Guard rails of 25 x 1.5 mm steel tube stand on the 3 mm deck of a small farm machine, and each post needs a foot. From the post's axis, the deck's edge is 18 mm away, behind the foot at two posts and beside it at four. That edge is folded down with an outer radius of 6 mm, so the deck's flat ends 12 mm from the axis. The deck has a 9 mm hole on the axis and another 38 mm from it, along the direction in which the foot may extend. A person leaning on the rail pushes with 500 N at 180 mm above the deck, shared by two posts, so one foot sees about 45 N m in any direction. The rail is taken off for repairs, and the deck is hosed down daily. The yearly need is 1,800.

A post held only by a bolt beside it would twist its plate at every push. So I put a fixing at both deck holes. The foot is a flat 4 mm plate of S235, cut by laser and welded under the post.

On the post's axis it has a 10.5 mm hole for the pilot of an M8 weld nut, which sits inside the tube's 22 mm bore. A bolt from below then pulls directly under the load. Pushed outward, the foot tips where the deck's flat ends, and 45 N m over those 12 mm is 3.75 kN. The second hole is a 15 x 9 mm slot along the plate, so the foot settles where the post's bolt puts it.

The plate is 74 mm long, from 18 mm behind the axis to 56 mm ahead of it, and so stays within the deck's edge at every post. That leaves room for a 23 mm washer round the slot. Its corners are rounded to 4 mm.

The part in build123d (millimetres):

```python
"""Rail foot."""

from build123d import *

CLEAR = {3: 3.4, 4: 4.5, 5: 5.5, 6: 6.6, 8: 9, 10: 11, 12: 13, 16: 17}  # clearance holes, ISO 273
NUT_HOLE = {5: 7, 6: 8, 8: 10.5}
FOOT_L, FOOT_W, FOOT_T, FOOT_BOLT = 74, 32, 4, 38

with BuildPart() as foot:
    with BuildSketch():
        with Locations((FOOT_L / 2 - 18, 0)):
            RectangleRounded(FOOT_L, FOOT_W, 4)
        with Locations((FOOT_BOLT, 0)):
            SlotOverall(15, CLEAR[8], mode=Mode.SUBTRACT)
        Circle(NUT_HOLE[8] / 2, mode=Mode.SUBTRACT)  # a second bolt goes up into a nut inside the post
    extrude(amount=FOOT_T)

result = foot.part
```
